A white robot arm carries a coloured band at its wrist, so that people see from afar where the moving tool begins.

What the band has to suit:
- The wrist is a painted aluminium casting, 94 mm across. At its open end it is turned down to a neck of 89 mm, 20 mm long.
- The band fills that neck and ends flush with the casting, so that no edge catches dirt or a sleeve.
- It goes on from the open end. The rotating tool flange follows 1 mm beyond that end and must never touch it.
- It carries no load except a knock or a wiping cloth, and must not rattle or turn.
- Screws would break into the sealed wrist and are not allowed.
- 40 a year, in the customer's colour.

Nothing loads this ring, so the number and the colour decide. Forty a year is too few for a mould, and turning a thin ring from solid bar would waste most of it. I print it in PA12 powder, which needs no supports and gives a tough wall, and paint it to order.

The outside is 94 mm, flush with the wrist, and the length is the neck's 20 mm, so it stops where the casting stops and leaves the 1 mm running gap alone. The bore is 89.3 mm. That leaves 0.15 mm all round for adhesive, which holds the ring without a hole in the wrist and stops it rattling. The wall comes to 2.35 mm.

A 0.4 mm chamfer inside the leading edge helps it over the neck and clears the corner at the shoulder. Another breaks the outer edge beside the rotating flange.

The part in FreeCAD (millimetres):

```python
"""Wrist ring."""

import FreeCAD as App
import Part
from FreeCAD import Vector

SEAM = 1  # running gap between two links
RING_NECKS = {1: (148, SEAM, 14), 6: (89, -20, 0)}  # necks under the coloured rings, by joint (1 at the arm's base, 6 at the wrist): diameter, from and to along the axis


def broken(steps):
    """A turned outline (diameter, z[, chamfer]) as (radius, z) corners."""
    points = []
    for before, (d, z, *edge), after in zip(steps[-1:] + steps[:-1], steps, steps[1:] + steps[:1]):
        here = Vector(d / 2, 0, z)
        if edge:
            for s in (before, after):
                along = Vector(s[0] / 2, 0, s[1]) - here
                points.append(here + along * (edge[0] / along.Length))
        else:
            points.append(here)
    return points


def turned(steps):
    points = broken(steps)
    face = Part.Face(Part.makePolygon(points + points[:1]))
    return face.revolve(Vector(0, 0, 0), Vector(0, 0, 1), 360)


neck, start, end = RING_NECKS[6]
band = turned([(neck + 0.3, start, 0.4), (94, start), (94, end, 0.4), (neck + 0.3, end)])

result = band
Part.show(result)
```
